The dust room of a robot's tank needs a lid that its owner lifts with two fingers, once the tank is out. Datum: robot centre on the floor, y rearward, z up.

The tank's rim is at z 63.5. The mouth runs through (±41,70), (±86,114.5), (±67,134) and (±27,136). The tank's outline lies 2 mm outside it at the tank's foot, and 1.6 mm at the rim, in front and along the slanting flanks; behind, a fixed top, 2 mm thick, begins along (±87.5,114), (±67,134.5), (±60,136.2). Between x ±27 the room runs on under that top, from which a lip 3 mm deep hangs at y 136.4 as the seal's rear wall. A foam seal 3 mm thick is bonded underneath; it plugs the mouth and holds the lid by friction. Ribs of the robot's shell pass at z 65.8 as the tank slides in, so nothing may stand higher. Filters stand in the room more than 26 mm to the left of the middle. Allow 20 kPa of suction while the tank is emptied. 100,000 a year.

Only 2.3 mm remain between rim and ribs, so the lid is a flat plate 2 mm thick, and any grip has to go downward.

I sink two finger wells into it at y 104, each 13 × 26 and 6.5 deep, with a 3 mm bar between them to pinch. They hang in a block of 32 × 29, which passes through a hole in the foam and keeps clear of the filters. The wells' floors are 1.5 mm thick.

Suction pulls the lid on to its rim. Across the mouth's 66 mm, taken as a simple strip, 20 kPa gives 0.75 × 0.02 × 66²/2² = 16 MPa; I allow twice that where the rear edge lies free. Polycarbonate bears it and also survives being dropped in the kitchen. The rear edge stops 0.15 mm short of the joint line with the fixed top. The wells are drafted along z and the plate's upright edge is only 2 mm high, so the mould needs no slides.

The model, in CadQuery:

```python
"""Dust lid."""

import cadquery as cq

WALL = 2.0
DRAFT = 0.6
TANK_Y = 68
TANK_NOSE = 42
TANK_TOP_Z = 63.5
GRIP_Y, GRIP, LID_END_Y = 104, (32, 29, 6), 136.2
SIDES = (1, -1)


def both(*corners):
    """Corners of the half at +x, from front to rear, and their mirror images."""
    return [*corners, *[(-x, y) for x, y in reversed(corners)]]


def plate(corners):
    return cq.Workplane(origin=(0, 0, TANK_TOP_Z)).polyline(corners).close().extrude(WALL)


def prism(w, h, r, start, end):
    """A rounded rectangle at the grip, drawn from start to end, narrowing by DRAFT."""
    outline = cq.Sketch().rect(w, h).vertices().fillet(r)
    return (
        cq.Workplane(origin=(0, GRIP_Y, start))
        .placeSketch(outline)
        .extrude(end - start, taper=DRAFT)
    )


def grip_edges(z):
    """Selects the edges around the grip that lie at height z."""
    w, h, _ = GRIP
    return cq.selectors.BoxSelector(
        (-w / 2 - 1, GRIP_Y - h / 2 - 1, z - 0.1),
        (w / 2 + 1, GRIP_Y + h / 2 + 1, z + 0.1),
        boundingbox=True,
    )


TANK_SHOULDER = (90, TANK_Y + 90 - TANK_NOSE)


def tank_plan():
    return both((TANK_NOSE, TANK_Y), TANK_SHOULDER, (TANK_SHOULDER[0], 170))


def top_joint(gap):
    """Where the dust lid ends and the tank's fixed top begins."""
    return both((105, 60), (105, 111 + gap), (87.5, 114 + gap), (67, 134.5 + gap), (60, LID_END_Y + gap))


z = TANK_TOP_Z
lid = plate(tank_plan()).intersect(plate(top_joint(-0.15)))
lid = lid.edges("|Z").edges("<Y").fillet(3)

# Two finger wells with a bar between them
lid = lid.union(prism(*GRIP, z, z - 6))
lid = lid.edges(grip_edges(z)).fillet(0.8)
well = prism(13, GRIP[1] - 3, 4.5, z + 3, z - 4.5)
for s in SIDES:
    lid = lid.cut(well.translate((s * 8, 0, 0)))
lid = lid.edges(grip_edges(z - 4.5)).fillet(0.8)

result = lid
```
